We need the cross members for a robot track's bed. Each ties two side beams together and carries the beam under the drive rack.

Heights are from the floor, sideways positions from the bed's centre line. The side beams' inner faces stand 340 mm to either side and reach from 25 to 225 mm high. The rack beam is 160 mm wide, centred 168 mm to the left, and its underside is at 145 mm; it rests on your part. Keep at least 30 mm clear of the floor.

The drive pinion pushes along the track with up to 6.5 kN, at a height of 265 mm. Assume that one member takes all of it. The bed is painted and stands indoors. We use 900 a year.

The thrust acts well above the member, so it twists it as well as bending it sideways. A closed box resists twist far better than a channel of the same weight, so I use 150 x 100 x 6 box section in S235, sawn to 680 mm and welded between the side beams.

The 150 mm side lies along the track, where the thrust bends it. With the top at 145 mm the middle is at 95 mm, so the lever is 170 mm and the twist 6,500 x 0.17 = 1,105 N m. That gives 1,105,000 / (2 x 144 x 94 x 6) = 7 MPa of shear. Bending between welded ends adds 6,500 x 172 x 508² / 680² / 118,000 = 5 MPa. The section is chosen for stiffness and easy welding, not strength.

The underside stands 45 mm above the floor. Welding closes both ends, so a 6 mm hole in the lower wall lets the heated air out.

CAD program (CadQuery, mm):

```python
"""Cross beam. It lies along Y with its middle at the origin, which is 95 mm above the floor in the bed; Z is up."""

import cadquery as cq

GAUGE = 830
SIDE_BEAM_WIDTH = 150
width, height, wall = 150, 100, 6  # EN 10219
CROSS_LENGTH = GAUGE - SIDE_BEAM_WIDTH
CROSS_VENT = 6


def oblong(width, height, radius):
    return (
        cq.Workplane("XZ")
        .rect(width, height)
        .extrude(CROSS_LENGTH / 2, both=True)
        .edges("|Y")
        .fillet(radius)
    )


box = oblong(width, height, 2 * wall).cut(oblong(width - 2 * wall, height - 2 * wall, wall))
vent = cq.Workplane("XY", origin=(0, 0, -height / 2)).circle(CROSS_VENT / 2).extrude(wall)

result = box.cut(vent)
```
